Cables of a robot cell lie on the concrete beside the last metre of a floor track. They need a channel that keeps them in place and low enough for the robot's carriage to pass over them.

- Bundle: up to 100 wide and 25 high. Cables are added later, with plugs on.
- Held to the floor by two M8 floor screws.
- The track's feet end 316 from its centre line. The channel lies outside them and ends within 460.
- The carriage passes overhead, 149 above the floor at its lowest.
- Load: the cables' weight, and a knock from a boot.
- Damp cleaning, chips and dust.
- 60 a year.

Cables with plugs can't be threaded through a tube, so the duct is an open channel and they are laid in from above. It is 120 wide and 30 high outside. In 2 mm sheet that leaves 116 x 28 for a bundle of 100 x 25.

Placed 385 from the track's centre line, it runs from 325 to 445, 9 clear of the feet and well under the carriage.

The sheet is galvanised DX51D, laser-cut with two bends. The zinc stands damp floors without a paint step. The two upright sides stiffen the one-metre length enough for it to be carried and laid as one piece.

Two 9 mm holes, 900 apart on the centre line, take the M8 floor screws near the ends, where a boot would otherwise lift it. A hexagon head on its washer stands 7 up and leaves 21 over it, too little for the full bundle. There the cables part round the 16 mm washer, with 50 on each side, which just takes the bundle's 100.

CAD program (build123d, mm):

```python
"""Floor duct."""

from build123d import *

CLEAR = {3: 3.6, 4: 4.5, 5: 5.5, 6: 6.6, 8: 9, 10: 11, 12: 13.5, 16: 17.5}
BEND_R = {2: 2.5, 3: 3.5, 4: 5}  # inside radius for each sheet thickness
DUCT_L = 1000
DUCT_W = 120
DUCT_H = 30


def folded(points, t):
    """The section of a sheet of thickness t, folded along this centre line."""
    normals = [Vector(a[1] - b[1], b[0] - a[0]).normalized() for a, b in zip(points, points[1:])]
    corners = [(Vector(p), (m + n) * t / 2 / (1 + m.dot(n)), m.cross(n).Z) for p, m, n in zip(points, [normals[0], *normals], [*normals, normals[-1]])]
    with BuildSketch(mode=Mode.PRIVATE) as section:
        Polygon(*[p + mitre for p, mitre, _ in corners], *[p - mitre for p, mitre, _ in reversed(corners)], align=None)
        for p, mitre, turn in corners[1:-1]:
            for side in (1, -1):
                fillet(section.vertices().sort_by_distance(p + mitre * side)[0], BEND_R[t] + (0 if side * turn > 0 else t))
    return section.face()


def channel(width, height, t):
    """The section of a channel that lies on y = 0."""
    x = (width - t) / 2
    return folded([(-x, height), (-x, t / 2), (x, t / 2), (x, height)], t)


with BuildPart() as duct:
    with BuildSketch(Plane.XZ):
        add(channel(DUCT_W, DUCT_H, 2))
    extrude(amount=DUCT_L / 2, both=True)
    with GridLocations(1, DUCT_L - 100, 1, 2):
        Hole(CLEAR[8] / 2, 2)  # for floor screws

result = duct.part
```
